A flexible conduit, 19 mm outside, carries a robot's cables past two joints. At each end it enters a casting square to a flat face, and is gripped there by a round two-part clamp. This is the half that stays on the casting.

- Casting: a 27 mm hole for the conduit; three M3 threads on a 38 mm circle about it, all on this half's side, at 45° steps with the middle one square to the split.
- Other half: closes on this one with two M3 screws, 30 mm apart, across the conduit at mid-height. It must come off alone to free the conduit.
- The round seat on the casting is 50 mm across.
- The conduit tugs and bends as the arm moves. The clamp is in plain sight.

600 a year, for two per arm.

The foot is half of a disc 50 mm across and 16 mm thick, with half of a 19 mm bore. On a sharp edge at the bore's mouth away from the casting, the conduit would chafe as the arm moves, so that edge has a 1 mm round. The other half's designer is asked for the same round. The 15 mm of grip that remain steady the conduit against bending. The split face stops 0.3 mm short of the middle, so with the other half a 0.6 mm gap remains and the screws really squeeze the conduit.

Three M3 screws hold the foot to the casting, with their heads sunk 2 mm. The other half has its own two threads in the split face, 7 mm deep, with 4 mm of metal between them and the bore. It can come off while the foot stays put.

It is milled from 6061 flat bar, since 600 small blocks a year don't pay for a die. Black anodising suits a part that is seen and handled.

The model, in CadQuery:

```python
"""Conduit clamp foot."""

import math
import cadquery as cq

PITCH = {3: 0.5, 4: 0.7, 5: 0.8, 6: 1, 8: 1.25}
CLEAR = {3: 3.4, 4: 4.5, 5: 5.5, 6: 6.6, 8: 9, 10: 11}
CONDUIT_D = 19
CLAMP_D = 50
CLAMP_H = 16
CLAMP_PCD = 38
CLAMP_SCREWS = 30
CLAMP_GAP = 0.6
CLAMP_MOUTH = 1  # the round on which the conduit bends as it leaves the clamp


def polar(r, angle):
    return r * math.cos(math.radians(angle)), r * math.sin(math.radians(angle))


def pair(apart):
    return [(-apart / 2, 0), (apart / 2, 0)]


CLAMP_SPOTS = [polar(CLAMP_PCD / 2, a) for a in (-135, -90, -45)]


def pilot_of(d, depth):
    """Diameter and full-size depth of the drilled hole under a thread."""
    return d - PITCH[d], depth + 3 * PITCH[d]


def tapped_hole(d, depth):
    """A tapped hole with its pilot, going down -Y from the origin."""
    pilot, deep = pilot_of(d, depth)
    profile = [(0, 0), (d / 2, 0), (d / 2, -depth), (pilot / 2, -depth), (pilot / 2, -deep), (0, -deep - 0.3 * pilot)]
    return cq.Workplane("XY").polyline(profile).close().revolve(360, (0, 0), (0, 1))


def clamp_half(side):
    half_space = (
        cq.Workplane("XY")
        .center(0, side * (CLAMP_D + CLAMP_GAP) / 2)
        .rect(2 * CLAMP_D, CLAMP_D)
        .extrude(CLAMP_H)
    )
    return (
        cq.Workplane("XY")
        .circle(CLAMP_D / 2)
        .circle(CONDUIT_D / 2)
        .extrude(CLAMP_H)
        .intersect(half_space)
        .faces(">Z")
        .edges(cq.selectors.RadiusNthSelector(0))
        .fillet(CLAMP_MOUTH)
    )


def make_clamp_foot():
    foot = (
        clamp_half(-1)
        .faces(">Z")
        .workplane(origin=(0, 0, CLAMP_H))
        .pushPoints(CLAMP_SPOTS)
        .cboreHole(CLEAR[3], 6.5, 2)
    )
    cap_hole = tapped_hole(3, 7)
    for x, _ in pair(CLAMP_SCREWS):
        foot = foot.cut(cap_hole.translate((x, -CLAMP_GAP / 2, CLAMP_H / 2)))
    return foot


result = make_clamp_foot()
```
